- Shapes and supports a drone wing's skins ahead of the spar, at the root and near the tip.
- Datum: leading edge, c aft, h up.
- Skins' inside at c 20, 50 and 100 mm: h 18.6, 27.9 and 36.1 above; 14.6, 18.4 and 20.2 below. The nose is round, with a radius near 10 mm.
- The spar's front face stands at c 100. Skins (0.4 mm aluminium) and spar are bonded to the rib.
- Lift at 3 g on one rib: up to 40 N.
- Closed, dry space, -20 to 70 °C, except at the root: there the rib is the wing's end face, 0.3 mm from the fuselage's stub, and rain gets into that open gap.
- 72 a year.

40 N is next to nothing, so the glue joint sets the thickness. A thin skin needs an edge wide enough to hold adhesive and not print through; 6 mm plywood gives that at little weight and bonds well to aluminium. Rain reaches the rib at the root, so its two faces and the slot's edge must be varnished before it is glued in; the outline stays bare for the glue.

Laser cutting follows the curved outline directly. It is drawn 0.15 mm inside the skins and short of the spar, which is the room for glue.

The middle carries hardly any load, so I take out a slot of 50 x 26 mm with round ends. That removes about a quarter of the wood. At least 8 mm remain between the slot and the skins, and 13 mm toward the spar, where the rib hands its load on. Ahead of the slot the nose stays solid, since the skin is bent most sharply there and must keep its shape.

CAD program (CadQuery, mm):

```python
"""Nose rib."""

import math
import cadquery as cq

BOND = 0.15  # glue line
CHORD = 510
SKIN = 0.4
FLAT = 0.6
ARCS = {1: ((10.5, 42), (35, 22), (140, 13), (480, 12), (1450, None)), -1: ((10.5, 60), (40, 17), (170, 9), (900, None))}
SPAR_C = 130
SPAR_W = 60
RIB_T = 6


def along(angle):
    return cq.Vector(math.cos(math.radians(angle)), math.sin(math.radians(angle)))


def skin_line(up, depth=0.0, to=CHORD):
    """The wing's upper or lower line, depth inside the skin: start, middle and end of each arc, and its end at to."""
    p, heading, arcs = cq.Vector(0, 0), 90, []
    for radius, angle in ARCS[up]:
        centre = p + along(heading) * FLAT + along(heading - 90) * radius
        if angle is None:
            aim = cq.Vector(CHORD, SKIN + 0.05) - centre
            angle = heading - math.degrees(math.atan2(aim.y, aim.x) - math.asin(radius / aim.Length))
        arcs.append([centre + along(heading + 90 - angle * f) * (radius - depth) for f in (0, 0.5, 1)])
        heading -= angle
        p = centre + along(heading + 90) * radius
    end = cq.Vector(CHORD, SKIN + 0.05) + along(heading - 90) * depth
    last = arcs[-1][-1]
    end = last + (end - last) * ((to - last.x) / (end.x - last.x))

    def side(v):
        return (v.x, up * v.y)

    return [[side(v) for v in arc] for arc in arcs], side(end)


def wing_outline(depth=0.0, to=CHORD):
    upper, upper_end = skin_line(1, depth, to)
    lower, lower_end = skin_line(-1, depth, to)
    outline = cq.Workplane("XY").moveTo(*upper[0][0])
    for i, (a, m, b) in enumerate(upper):
        if i:
            outline = outline.lineTo(*a)
        outline = outline.threePointArc(m, b)
    outline = outline.lineTo(*upper_end).lineTo(*lower_end)
    for a, m, b in reversed(lower):
        outline = outline.lineTo(*b).threePointArc(m, a)
    return outline.close()


def rib_part(c0, c1):
    span = cq.Workplane("XY").center((c0 + c1) / 2, 0).rect(c1 - c0, 200).extrude(RIB_T / 2, both=True)
    return wing_outline(SKIN + BOND, 480).extrude(RIB_T / 2, both=True).intersect(span)


def make_nose_rib():
    slot = cq.Workplane("XY").center(62, 6).slot2D(50, 26).extrude(RIB_T, both=True)
    return rib_part(-1, SPAR_C - SPAR_W / 2 - BOND).cut(slot)


result = make_nose_rib()
```
